Wing mirrors for a 1:14 toy car: 400,000 a year, two on each car. They are the first thing to be snagged in the box or in a child's hand.

- The door has a rectangular socket, 4.5 mm along the car and 4.1 high, running straight inward.
- Taking the plane of the front wheel's outer face as zero, the socket ends 9.4 inboard and the door's sloping skin crosses it about 5 inboard.
- The mirror must not reach more than 6 outboard of zero, or it becomes the widest point of the car.
- It should stand clearly above the socket and keep its angle without adjustment.
- Body colour. One design for both sides would save a tool.

To serve both sides, the mirror has to look the same from front and back. So I draw it as a flat outline that is symmetrical through its thickness; turned over, it fits the other door.

It is moulded solid in ABS, parted through the middle, and painted. The head is 4.6 mm at its thickest and bevelled toward both faces, which gives draft and a rounded look.

The peg is 4.4 by 4, a close fit for cement in the 4.5 by 4.1 socket. Being rectangular, it sets the angle by itself. From there a stalk as thick as the peg rises to the head, whose centre is nearly 10 above the peg. I keep the stalk 4 to 5 wide, because this is where a snag would break it. The inner corner between the stalk and the top of the peg is an acute one, and if it were sharp, a crack would start there. So I give it a radius of 0.5. That ends 6.6 inboard on top of the peg, where the sloping skin is already nearly 7 inboard, so it stays clear of the door.

The tip ends 4.4 outboard, inside the limit of 6.

The model, in CadQuery:

```python
"""Mirror, drawn flat: x points outboard from the plane of the front wheel's outer face, y up from the middle of the socket, and z along the car."""

import math
import cadquery as cq

MIRROR_PEG = (4.4, 4)


def polar(centre, radius, angle):
    return (centre[0] + radius * math.cos(math.radians(angle)), centre[1] + radius * math.sin(math.radians(angle)))


def belt(circles, z, grow=0.0):
    """The outline round circles (u, v, r), counter-clockwise, at height z and grown all round."""
    ways = [
        math.degrees(math.atan2(b[1] - a[1], b[0] - a[0]) - math.asin((b[2] - a[2]) / math.dist(a[:2], b[:2]))) - 90
        for a, b in zip(circles, circles[1:] + circles[:1])
    ]
    outline = cq.Workplane("XY", origin=(0, 0, z))
    for k, (u, v, r) in enumerate(circles):
        turn = (ways[k] - ways[k - 1]) % 360
        start, middle, end = (polar((u, v), r + grow, ways[k - 1] + turn * part) for part in (0, 0.5, 1))
        outline = outline.lineTo(*start) if k else outline.moveTo(*start)
        outline = outline.threePointArc(middle, end)
    return outline.close()


wide, high = (size / 2 for size in MIRROR_PEG)
stalk = (
    cq.Workplane("XY")
    .polyline([(-9.4, -high), (-3, -high), (-1.6, 1.5), (-2.6, 8.5), (-7.6, 8.5), (-6.8, 4.2), (-5.8, high), (-9.4, high)])
    .close()
    .extrude(wide, both=True)
)
stalk = stalk.edges("|Z").edges(cq.selectors.NearestToPointSelector((-1.6, 1.5, 0))).fillet(2)
# the inner corner is rounded against cracks
stalk = stalk.edges("|Z").edges(cq.selectors.NearestToPointSelector((-5.8, high, 0))).fillet(0.5)

circles = [(-7.6, 9.9, 2.8), (1.8, 9.3, 2.6), (-3.4, 9.7, 3.8)]
head = (
    belt(circles, 0)
    .extrude(1.7, taper=math.degrees(math.atan2(0.6, 1.7)))
    .union(belt(circles, 1.7, -0.6).extrude(0.6, taper=math.degrees(math.atan2(1.0, 0.6))))
    .mirror("XY", union=True)
)

result = stalk.union(head)
```
